This is the fixed axle of an intermediate gear in a tiny flapping aircraft, 20 a year. The gear has a 0.65 mm bore, is 4.1 mm long and spins at 9,000 rpm between two plastic posts. Taking the rear post's outer face as datum, the posts fill 0 to 1.1 mm and 5.4 to 6.5 mm, each with a 0.6 mm hole. A 0.3 mm thick elastic ring with a 0.4 mm bore has to grip the axle in front of the second post. The tooth forces add up to 0.6 N in a jam. The axle must come out rearward for a gear change, and another part stands 8.5 mm behind the datum.

Bright drawn stainless wire already has the diameter and the finish a gear can run on, so the pin is only cropped, headed and chamfered.

At 0.6 mm it is a push fit in both posts and leaves 0.05 mm of play in the gear. A central load of 0.6 N over the 4.3 mm gap gives 0.6 × 4.3 / 4 = 0.65 N·mm, or about 30 MPa, so strength does not set the size.

The shank is 7 mm long. It stands 0.5 mm out of the front post, enough for the 0.3 mm ring and a 0.1 mm chamfer that leads the pin through the holes. The head, 1.1 mm across and 0.3 mm thick, stops the pin at the rear post and gives tweezers a hold. The whole pin is 7.3 mm long, so it can be drawn out within the 8.5 mm behind the post.

The part in CadQuery (millimetres):

```python
"""Idler pin. The origin is under the head."""

import cadquery as cq

LEAD_IN = 0.1  # chamfer on the pin's front end
IDLER_PIN_D, IDLER_PIN_L = 0.6, 7  # a push fit in both posts
PIN_HEAD_D, PIN_HEAD_T = 1.1, 0.3

pin = (
    cq.Workplane("XY")
    .circle(IDLER_PIN_D / 2)
    .extrude(IDLER_PIN_L)
    .faces(">Z")
    .chamfer(LEAD_IN)
)
head = cq.Workplane("XY").circle(PIN_HEAD_D / 2).extrude(-PIN_HEAD_T)

result = pin.union(head)
```
